- Keeps spills out of the gap between a vacuum pump's head and the roof of its case.
- Datum: the head's centre; z up from the roof.
- Head: 41 mm square where it passes through, corners 2 mm; above, a 43 mm square shoulder presses down at z 4.5.
- Gasket: 1.5 mm foam stuck underneath, to be squeezed to 1 mm on the roof and on a 45 mm square ledge round the head, both at z 0.
- To be covered: a roof slot 47 mm wide that ends 23.5 mm behind the centre, its finger recesses out to x ±30.5, and a 4 mm stud 31 mm behind.
- To stay free: 8.4 mm screw countersinks at x ±26.5, 29 mm behind.
- In front, a tongue fills the slot from 23.3 mm onward; the roof ends at 33.5 mm.
- Load: only the foam's push.
- Wiped with 70% ethanol; lifted off for upkeep.
- 5,000 a year.

What must be hidden and what must stay free fix the outline. The stud's far edge lies 33 mm from the centre, and the countersinks begin at √(26.5² + 29²) − 4.2 = 35.1 mm. A disc of 70 mm fits between them. In front it is cut flat at 26 mm, since a full disc would overhang the roof's end by 1.5 mm.

It is injection moulded in PC-ABS V0, which still has to be tested with ethanol.

- **Height:** it fills the space from 1 to 4.5 mm above the roof, so the shoulder squeezes the foam by a third and no more.
- **Opening:** 41.6 mm square, with 0.3 mm of play round the head. The shoulder holds it by a 0.7 mm strip.
- **Underside:** hollowed by 1.5 mm, which leaves a 2 mm top. Lands at the opening and the rim press the foam where it has to seal.
- **Edge:** a bevel drops 2.5 mm toward the rim and sheds liquid onto the roof.

The model, in build123d:

```python
"""Cover."""

from build123d import *

PLAY = 0.3
TOP = 106
CAP_WALL = 2
HEAD_W = 43
SHOULDER = 110.5
PLATE_W = 41
COVER_D, COVER_FLAT, COVER_RIM = 70, 26, 2
COVER_LIFT = 1
COVER_LAND = 1.5


def turned(points):
    """A body of revolution about z from its half section (r, z)."""
    with BuildPart() as body:
        with BuildSketch(Plane.XZ):
            Polygon(*points, align=None)
        revolve()
    return body.part


def cover_body(inset=0):
    """The cover as a solid: a bevelled disc with a flat toward the front."""
    radius, flat, high, bevel = COVER_D / 2 - inset, COVER_FLAT - inset, SHOULDER - TOP - inset, COVER_FLAT - HEAD_W / 2
    rim = COVER_RIM - 0.7 * inset
    with BuildPart() as body:
        add(turned([(0, 0), (radius, 0), (radius - 0.1, rim), (radius - bevel + inset, high), (0, high)]))
        with BuildSketch(Plane.YZ):
            Polygon((-flat, 0), (COVER_D, 0), (COVER_D, high), (-flat + bevel - inset, high), (-flat + 0.1, rim), align=None)
        extrude(amount=COVER_D, both=True, mode=Mode.INTERSECT)
    return body.part


opening = PLATE_W + 2 * PLAY
with BuildPart() as hollow:  # leaves two lands for the gasket, at the rim and round the opening
    add(cover_body(CAP_WALL))
    with BuildSketch():
        with Locations((0, opening / 2 + COVER_LAND)):
            RectangleRounded(opening + 2 * COVER_LAND, COVER_D, 2 + COVER_LAND, align=(Align.CENTER, Align.MAX))
    extrude(amount=SHOULDER - TOP, mode=Mode.SUBTRACT)
with BuildPart() as cover:
    add(cover_body())
    add(hollow.part, mode=Mode.SUBTRACT)
    with BuildSketch():
        RectangleRounded(opening, opening, 2)
    extrude(amount=SHOULDER - TOP, mode=Mode.SUBTRACT)
    split(bisect_by=Plane.XY.offset(COVER_LIFT))

result = cover.part
```
